- Holds the emergency stop button at the rear end of a frame rail, facing backward.
- Datum: the rail's end face, on its centreline.
- Rail: 38 mm square tube with 3 mm walls and 4 mm corner radii. A 5.5 mm hole runs through it from top to bottom, 10 mm from the end.
- Button: for a 22 mm panel hole, and sealed to IP67. It reaches 24 mm in from the panel's outer face, and its nut is 28 mm across.
- Cable: comes from below through an M12 gland, whose inner nut is 17 mm across flats. The cores must turn towards the button.
- Load: a slap with the palm, taken as 250 N, square on the button.
- Rain and mud from the wheels.
- 100 a year.

A hundred a year doesn't pay for a mould, so I sinter this in PA12 as one piece, socket and box together.

The socket is 38.5 mm inside and goes 20 mm over the rail; one M5 screw through the rail's hole holds it. The box behind it is only 35 mm wide inside. That leaves a ledge on each side which rests on the rail's end, so a slap goes into the steel and not into the screw. On about 100 mm² of ledge, 250 N is 2.5 MPa.

The box stands 46 mm beyond the rail. The button's rear end is then 22 mm from the datum, and the gland, at 11 mm, has its nut just clear of it. Outside it is 46 mm square. The walls at panel and gland are 3 mm, thin enough for both nuts.

The socket isn't tight: it has 0.25 mm of play a side round the rail, so rain and muddy water get into the box. The button is sealed, but the box's floor lies 0.75 mm below the socket's, so without a drain water would stand in it, and deeper once mud had closed the play. A 5 mm hole through the middle of its underside, 35 mm from the datum, lets it out. The hole's edge is nearly 12 mm clear of the gland's nut.

The model, in build123d:

```python
"""Stop housing."""

from functools import cache
from build123d import *

TUBE, TUBE_WALL = 38, 3
TUBE_R = TUBE_WALL + 1
CLEAR = {3: 3.4, 4: 4.5, 5: 5.5, 6: 6.6, 8: 9, 10: 11}  # ISO 273, medium
HOUSING_WALL = 3
STOP_SIDE, STOP_SLEEVE, STOP_ROOM, STOP_HOLE = 46, 20, 46, 22  # IEC 60947-5-1 mounting hole


def facing(at, way, x_dir=None):
    """A place at a point, with its z along way."""
    return Plane(origin=at, z_dir=way, x_dir=x_dir).location


PORT_PLAY = 0.2
STOP_PORT = ((0, -STOP_SIDE / 2, 11), (0, -1, 0), 12)
STOP_DRAIN = ((0, -STOP_SIDE / 2, 35), (0, -1, 0), 5)  # lets out the water that comes in round the rail


@cache
def make_stop_housing():
    """Slips over a rail's end; origin on that end, z backward, y up."""
    with BuildPart() as housing:
        with BuildSketch(Plane.XY.offset(-STOP_SLEEVE)):
            RectangleRounded(STOP_SIDE, STOP_SIDE, 7)
        extrude(amount=STOP_SLEEVE + STOP_ROOM)
        fillet(housing.edges().group_by(Axis.Z)[-1], 3)
        with Locations(Plane.XZ), Locations((0, -STOP_SLEEVE / 2)):
            Hole(CLEAR[5] / 2)
        with BuildSketch():
            RectangleRounded(TUBE + 0.5, TUBE + 0.5, TUBE_R)
        extrude(amount=-STOP_SLEEVE, mode=Mode.SUBTRACT)
        with BuildSketch():
            RectangleRounded(TUBE - 3, STOP_SIDE - 2 * HOUSING_WALL, TUBE_R)
        extrude(amount=STOP_ROOM - HOUSING_WALL, mode=Mode.SUBTRACT)
        Hole(STOP_HOLE / 2 + PORT_PLAY)
        with Locations(facing(*STOP_PORT[:2])):
            Hole(STOP_PORT[2] / 2 + PORT_PLAY, HOUSING_WALL + 1)
        with Locations(facing(*STOP_DRAIN[:2])):
            Hole(STOP_DRAIN[2] / 2, HOUSING_WALL + 1)
    return housing.part


result = make_stop_housing()
```
